- 1,200 a year, six to a machine; no budget for moulds.
- Presses the lower run of a toothed track onto the glass, between the track's end wheels.
- Datum: the belt's outer edge, measuring inward. The belt is 80 mm wide. Guide strips, 6 mm wide, are centred at 13 and 67 mm and stand 1.5 mm above the tooth tips.
- The axle's axis lies 35 mm above the tooth tips. The next axles are 100 mm away.
- The axle stands still. It has a 10 mm seat for two sealed bearings, 10 × 26 × 8, between a shoulder at 62 mm and a clip 62.4 mm further out.
- On a clamp or step, one roller may carry half the robot: 190 N. It turns at up to 180 r/min.
- Wet and gritty, with glass up to 60 °C.

The axle height fixes the diameter at 70 mm. The roller is turned from acetal bar: its wall is at least 22 mm thick, far too thick to mould cleanly, and there is no money for a mould anyway.

It is 62 mm wide, from the belt's outer edge inward. That uses the whole shoulder-to-clip length less 0.4 mm of end play, and stops 2 mm short of the inner guide strip. The outer strip runs in a groove 9 mm wide and 2.5 mm deep, with 1.5 mm free on each side and 1 mm below. The roller only carries the belt and doesn't steer it.

Each end has a bearing seat 8 mm deep, bored 0.16 mm under the ring's 26 mm. Acetal grows about 0.1 mm more than the steel ring between 20 and 60 °C, so the grip remains. Between the seats the bore narrows to 21 mm, and its shoulders touch only the outer rings.

The model, in FreeCAD:

```python
"""Road roller.

z runs outward along the axis from the roller's inner end, which lies 62 mm in from the belt's outer edge.
TRACK_Y is the middle of the belt, measured from the middle of the robot.
"""

import math
import FreeCAD as App
import Part
from FreeCAD import Vector

B6000 = (10, 26, 8)
TIGHT_IN_ACETAL = 0.16  # the roller grips its bearings up to 70 C, at 0.6% strain
TRACK_Y, TRACK_W = 261, 80
TRACK_OUT = TRACK_Y + TRACK_W / 2
GUIDE_OFFSET = 27
ROLLER_GROOVE_W = 9
ROLLER_D = 70
ROLLER_W = 62
ROLLER_IN = TRACK_OUT - ROLLER_W


def chamfered(points):
    """A lathe profile of (radius, z); a third number chamfers that corner."""
    result = []
    for before, point, after in zip([points[-1], *points], points, [*points[1:], points[0]]):
        if len(point) == 2:
            result.append(point)
            continue
        for other in (before, after):
            share = point[2] / math.dist(point[:2], other[:2])
            result.append((point[0] + (other[0] - point[0]) * share, point[1] + (other[1] - point[1]) * share))
    return result


def turned(points):
    corners = [Vector(r, 0, z) for r, z in chamfered(points)]
    profile = Part.Face(Part.makePolygon([*corners, corners[0]]))
    return profile.revolve(Vector(0, 0, 0), Vector(0, 0, 1), 360)


def bearing_bore(bearing, length):
    """A seat at each end, with a shoulder that touches the outer ring only."""
    _, d, w = bearing
    seat = (d - TIGHT_IN_ACETAL) / 2
    return [(seat, 0, 0.5), (seat, w), (d / 2 - 2.5, w), (d / 2 - 2.5, length - w), (seat, length - w), (seat, length, 0.5)]


def groove(d, z, width):
    return turned([(d / 2, z), (d / 2 + 10, z), (d / 2 + 10, z + width), (d / 2, z + width)])


ROLLER_OUTSIDE = [(ROLLER_D / 2, 0, 1), (ROLLER_D / 2, ROLLER_W, 1)]
ROLLER_INSIDE = bearing_bore(B6000, ROLLER_W)
ROLLER_GROOVE = (ROLLER_D - 5, TRACK_Y + GUIDE_OFFSET - ROLLER_GROOVE_W / 2 - ROLLER_IN, ROLLER_GROOVE_W)  # for the outer guide strip

roller = turned(ROLLER_OUTSIDE + ROLLER_INSIDE[::-1])
roller = roller.cut(groove(*ROLLER_GROOVE))

result = roller
Part.show(result)
```
